The base frame of an indoor pallet cart needs a longitudinal member on each side, 80 a year, tying together two legs, two end members and two cross beams. Measured from the middle of its length, the legs (50 wide, 100 along the member) stand under it at ±445 mm, the end members (50 thick, 100 high) meet its inner face at ±470, and the cross beams (100 x 100) meet it at ±184, each bringing down 850 N. Its outer face takes docking-roller plates centred at ±292, with holes 152 apart along it and 50 apart in height, and its top takes a guide with holes at 0 and ±300; these positions may need correcting when the cart is set up.

Everything bolted to this member may have to shift at set-up, so I want continuous slots rather than drilled holes. A 50 x 100 slotted profile in 6063-T6, stood on edge, gives two slots 50 mm apart on each tall face. They match the roller plates' hole spacing, and one slot along the top takes the guide. The 100 mm height equals that of the end members and cross beams, so their tops and undersides lie flush.

The length is 990 mm, which ends the rail level with the outer faces of the legs at 445 + 50.

Between the legs, the beams bend it with 850 N × 261 mm = 222 N m. With a second moment of area of roughly 1.9 million mm⁴ that is about 6 MPa, so stiffness and joint faces set the section, not strength.

The shop saws it to length and has it anodised. There is no other machining.

The part in CadQuery (millimetres):

```python
"""Side rail. It runs along z from one end at z = 0, so the middle of its length is z = 495; x is across it and y is its height, both from the middle of the section."""

import cadquery as cq

GRID, SLOT_W, SLOT_LIP, SLOT_ROOM, SLOT_DEPTH, PROFILE_WALL, PORT_D = 50, 10, 4, 20, 13, 2.5, 8.5
HALF = GRID / 2
FRAME_L = 990
SIDES = (-1, 1)


def t_slot(face, out):
    """Section of a 10 mm slot whose mouth lies at face and opens toward out."""
    half = [(SLOT_W / 2, 1), (SLOT_W / 2, -SLOT_LIP), (SLOT_ROOM / 2, -SLOT_LIP), (SLOT_ROOM / 2, -10.5), (6.5, -SLOT_DEPTH)]
    points = half + [(-u, v) for u, v in half[::-1]]
    return cq.Workplane("XY").polyline(
        [(face[0] + v * out[0] - u * out[1], face[1] + v * out[1] + u * out[0]) for u, v in points]
    ).close()


def cells(size):
    return [HALF - size / 2 + GRID * k for k in range(size // GRID)]


w = GRID
h = 2 * GRID
length = FRAME_L

part = cq.Workplane("XY").rect(w, h).extrude(length).edges("|Z").fillet(2)

for s in SIDES:
    for y in cells(h):
        part = part.cut(t_slot((s * w / 2, y), (s, 0)).extrude(length))
    for x in cells(w):
        part = part.cut(t_slot((x, s * h / 2), (0, s)).extrude(length))

corners = cq.Workplane("XY").rarray(w - 15, h - 15, 2, 2).rect(10, 10).extrude(length)
ports = cq.Workplane("XY").pushPoints([(x, y) for x in cells(w) for y in cells(h)]).circle(PORT_D / 2).extrude(length)
wide_room = cq.Workplane("XY").rect(w - 2 * PROFILE_WALL, HALF).extrude(length)
tall_room = cq.Workplane("XY").rect(w - 2 * (SLOT_DEPTH + PROFILE_WALL), 35).extrude(length)

result = part.cut(corners).cut(ports).cut(wide_room).cut(tall_room)
```
